This is the load-carrying top of a driverless carrier. Users bolt racks to it with M8 screws, so spread some eighteen threads over it, with the end rows at 150 pitch. No swarf or screw may get through to the electrics below.

Places are from the centre, across and along. The deck lies on a 5 mm steel frame, 542 x 818, with a round opening 400 across in its middle and M5 threads at (100, 245), (250, 100) and (250, 250) and their mirror images. A disc, 400 across and 12 thick, closes the middle flush with the top; it has six M4 threads underneath, evenly spaced on a 376 circle, the first 30 degrees from the across axis. Keep at least 340 open below it.

The load is 2,943 N, its centre up to 120 across and 200 along. The deck should overhang the frame a little but stay within 600 x 900, and weigh under 16 kg. We build 300 a year.

Blind M8 threads decide the thickness. Threaded 14 deep, the hole reaches 17.2 with its drill point, so a 20 mm plate keeps nearly 3 closed below. In steel that would be far too heavy; 6061-T6 aluminium is milled from plate and powder coated.

The outline is 588 x 864 with R130 corners. The top edge has a 16 mm chamfer, blended with R10.

A seat 401 across and 12 deep takes the disc flush. Under it an 8 mm ledge remains round a 360 opening, with six 4.5 mm holes for the disc's screws from below.

Fourteen pockets, 13 deep with R12 corners, lighten the underside by 5 kg, to about 14. They leave 7 mm of top and keep 13 mm or more from every M8 thread. Twelve countersunk M5 holes sit on full-thickness metal, so the screws clamp solid plate to the frame.

CAD program (CadQuery, mm):

```python
"""Deck."""

from math import radians, tan
import cadquery as cq

BODY_L, BODY_W, BODY_R = 864, 588, 130
PITCH = {3: 0.5, 4: 0.7, 5: 0.8, 6: 1, 8: 1.25}
CORE = {3: 2.5, 4: 3.3, 5: 4.2, 6: 5, 8: 6.8}
CLEAR = {3: 3.4, 4: 4.5, 5: 5.5, 6: 6.6, 8: 9, 10: 11}
SUNK_HEAD = 2.24  # ISO 10642: head over thread diameter
SIDES = (1, -1)


def both_ways(*points):
    """Each point with its mirror images in x and y."""
    return list(dict.fromkeys((sx * x, sy * y) for x, y in points for sx in SIDES for sy in SIDES))


DECK_T, DECK_CHAMFER, DECK_BLEND = 20, 16, 10
BRIGHT_SCREWS, DARK_SCREWS = both_ways((100, 245), (250, 100)), both_ways((250, 250))
FIXTURE_HOLES = both_ways((75, 330), (225, 330), (0, 295), (250, 295), (260, 150))
FIXTURE_THREAD = 14  # M8, blind
POCKET_DEPTH, POCKET_R = 13, 12  # the deck's underside
POCKETS = (((100, 378), 188, 60), ((50, 266), 66, 92), ((174, 250), 116, 124), ((245, 0), 62, 164))
DISC_D, DISC_T, DISC_GAP, LEDGE_D = 400, 12, 0.5, 360
DISC_SCREWS_D = 376


def drilled_depth(m, thread):
    return thread + 1.6 * PITCH[m]


def tapped(m, thread, z, points):
    """Blind threads from the face z, with the tap drill's run-out and point."""
    deep = drilled_depth(m, thread)
    point = CORE[m] / 2 * tan(radians(20))
    bore = (
        cq.Workplane("XZ")
        .polyline([
            (0, z),
            (m / 2, z),
            (m / 2, z - thread),
            (CORE[m] / 2, z - thread),
            (CORE[m] / 2, z - deep),
            (0, z - deep - point),
        ])
        .close()
        .revolve(360, (0, 0), (0, 1))
        .val()
    )
    return cq.Workplane("XY").pushPoints(points).eachpoint(lambda loc: bore.moved(loc))


deck = (
    cq.Workplane("XY")
    .rect(BODY_W, BODY_L)
    .extrude(DECK_T)
    .edges("|Z").fillet(BODY_R)
    .faces(">Z").edges().chamfer(DECK_CHAMFER)
    .faces(">Z").edges().fillet(DECK_BLEND)
)

for at, w, l in POCKETS:
    pockets = (
        cq.Workplane("XY")
        .pushPoints(both_ways(at))
        .rect(w, l)
        .extrude(POCKET_DEPTH)
        .edges("|Z").fillet(POCKET_R)
    )
    deck = deck.cut(pockets)

deck = (
    deck.copyWorkplane(cq.Workplane("XY", origin=(0, 0, DECK_T)))
    .pushPoints([(0, 0)])
    .cboreHole(LEDGE_D, DISC_D + 2 * DISC_GAP, DISC_T)
    .pushPoints(BRIGHT_SCREWS + DARK_SCREWS)
    .cskHole(CLEAR[5], SUNK_HEAD * 5, 90)
    .polarArray(DISC_SCREWS_D / 2, 30, 360, 6)
    .hole(CLEAR[4])
    .cut(tapped(8, FIXTURE_THREAD, DECK_T, FIXTURE_HOLES))
)

result = deck
```
